- Purpose: lead a bundle of cables, about 8 mm thick, across an open slot in a robot's body, hide it and protect it from sheet edges. The plugs are threaded through too, so the passage should be as wide as possible.
- Datum: top face of the steel deck below the slot. The deck is 4 mm thick, with a 32.4 mm hole.
- Above: a 2 mm plastic sheet whose underside is at 33 mm, with a 32.4 mm hole on the same axis.
- Room: a frame post begins 32 mm from the axis.
- Assembly: the upper sheet comes down last, from above.
- Load: only the cables' pull. Indoors, in air that carries the robot's own disinfectant mist; visible from outside, in a dark slot.
- Quantity: 1,000 a year.

Two plates close on this piece, so it can be held without a screw or glue. A 36 mm body, 33 mm long, fills the slot. A 32 mm spigot at each end drops into the 32.4 mm holes, and the shoulders, 2 mm wide, keep it from falling through.

Each spigot is 5 mm long. It stands 1 mm past the steel deck and 3 mm past the upper sheet, so the cables never touch the edge of either sheet. A 0.5 mm chamfer on the ends helps the upper sheet find its place.

The bore is 26 mm. That leaves 3 mm of wall in the spigots and gives the plugs most of the width that the holes allow. The cables bend over both mouths of the bore, where a plain bore would leave sharp corners, so each mouth has a 1 mm radius.

Black acetal is smooth against cable sleeving and cuts cleanly. Chlorine and peracetic acid attack it, so if the mist contains either, the piece must be turned from black polypropylene instead. The piece is turned from tube, one end at a time, so little material is wasted and no mould is needed. Both ends are alike.

The part in build123d (millimetres):

```python
"""Riser. Hides the cables in the lidar slot, and keeps them off both edges."""

from build123d import *

SLOT_Z = 238
LINER_Z = 271
RISER_D = 32
RISER_BORE = 26
UP = (Align.CENTER, Align.CENTER, Align.MIN)
RISER_L = LINER_Z - SLOT_Z

with BuildPart() as riser:
    with Locations((0, 0, -5)):
        Cylinder(RISER_D / 2, RISER_L + 10, align=UP)
    chamfer(riser.edges().filter_by(GeomType.CIRCLE), 0.5)
    Cylinder(RISER_D / 2 + 2, RISER_L, align=UP)
    Hole(RISER_BORE / 2)
    fillet(riser.edges().filter_by(GeomType.CIRCLE).group_by(SortBy.RADIUS)[0], 1)  # the cables bend over the bore's mouths

result = riser.part
```
